This part carries heat from a small heater into eight plastic wells, and closes the deck's opening under them. Datum: the deck's top face, at the middle of the opening.

The opening is 7.3 x 74.3 mm with R2.1 corners, in insulating sheet 2 mm thick. The wells stand in a row at 9 mm pitch, centred on the datum. Their bottoms are 90 degree cones whose points would meet 2.4 mm above the deck. From below comes a 25 W ceramic plate, 7 x 70 x 1 mm, with a temperature probe 2 mm thick and 3 mm long standing at its middle. The next row's part is centred 9 mm away.

The plate presses on it with 5 N. Salt and alcohol buffers may spill on it. 1,600 a year.

Heat should spread evenly over eight wells and arrive quickly, so I want a good conductor with little mass: 6061, about 11 g, anodised against the buffers.

The body is 8.4 x 76 mm, which leaves 0.6 mm to the next row's strip. A foot of 7 x 74 mm drops 1.6 mm into the opening, and the shoulder round it rests on the deck, where adhesive seals it. The underside is flat for the heater.

Eight 90 degree cups, 3.5 mm deep, take the wells' cones on their flanks. Four millimetres of metal remain below each point. The probe's hole, 2.1 mm wide, comes up between the two middle cups, so it reads the metal close to the wells without breaking into one.

It is milled from both sides.

CAD program (build123d, mm):

```python
"""Heating strip. Its foot hangs in the deck's opening; z = 0 is the foot's underside, 1.6 below the deck's top face. The heater's probe stands in the hole between its middle cups."""

import math
from build123d import *

STANDING = (Align.CENTER, Align.CENTER, Align.MIN)
HANGING = (Align.CENTER, Align.CENTER, Align.MAX)
FOOT_H = 20
BASE_T = 4
BASE_TOP = FOOT_H + BASE_T
PITCH = 9
ROWS = [(k - 3.5) * PITCH for k in range(8)]
DECK_T = 6
DECK_TOP = BASE_TOP + DECK_T
STRIP, STRIP_FOOT, STRIP_Z, CUP_Z = (8.4, 76, 7.5), (7, 74), 28.4, 32.4
PROBE = (2, 3)


def barrel(d, z0, z1, mode=Mode.ADD):
    with Locations((0, 0, min(z0, z1))):
        Cylinder(d / 2, abs(z1 - z0), align=STANDING, mode=mode)


def holes(at, places, d, z0, z1, point=False):
    """Holes along the places' z axes; with point, they end in a drill's point at z1."""
    with Locations(*[at.inverse() * place for place in places]):
        barrel(d, z0, z1, Mode.SUBTRACT)
        if point:
            with Locations(Pos(0, 0, z1) * Rot(180 * (z1 < z0), 0, 0)):
                Cone(d / 2, 0, d / 2 / math.tan(math.radians(59)), align=STANDING, mode=Mode.SUBTRACT)


cup, shoulder = STRIP_Z + STRIP[2] - CUP_Z, DECK_TOP - STRIP_Z
with BuildPart() as part:
    with BuildSketch():
        RectangleRounded(*STRIP_FOOT, 2)
    extrude(amount=shoulder)
    with BuildSketch(Plane.XY.offset(shoulder)):
        RectangleRounded(*STRIP[:2], 1)
    extrude(amount=STRIP[2] - shoulder)
    with Locations(*[(0, y, STRIP[2]) for y in ROWS]):  # 90 degree cups for the V bottoms
        Cone(0, cup, cup, align=HANGING, mode=Mode.SUBTRACT)
    holes(Location(), [Location()], PROBE[0] + 0.1, 0, PROBE[1] + 0.5, point=True)

result = part.part
```
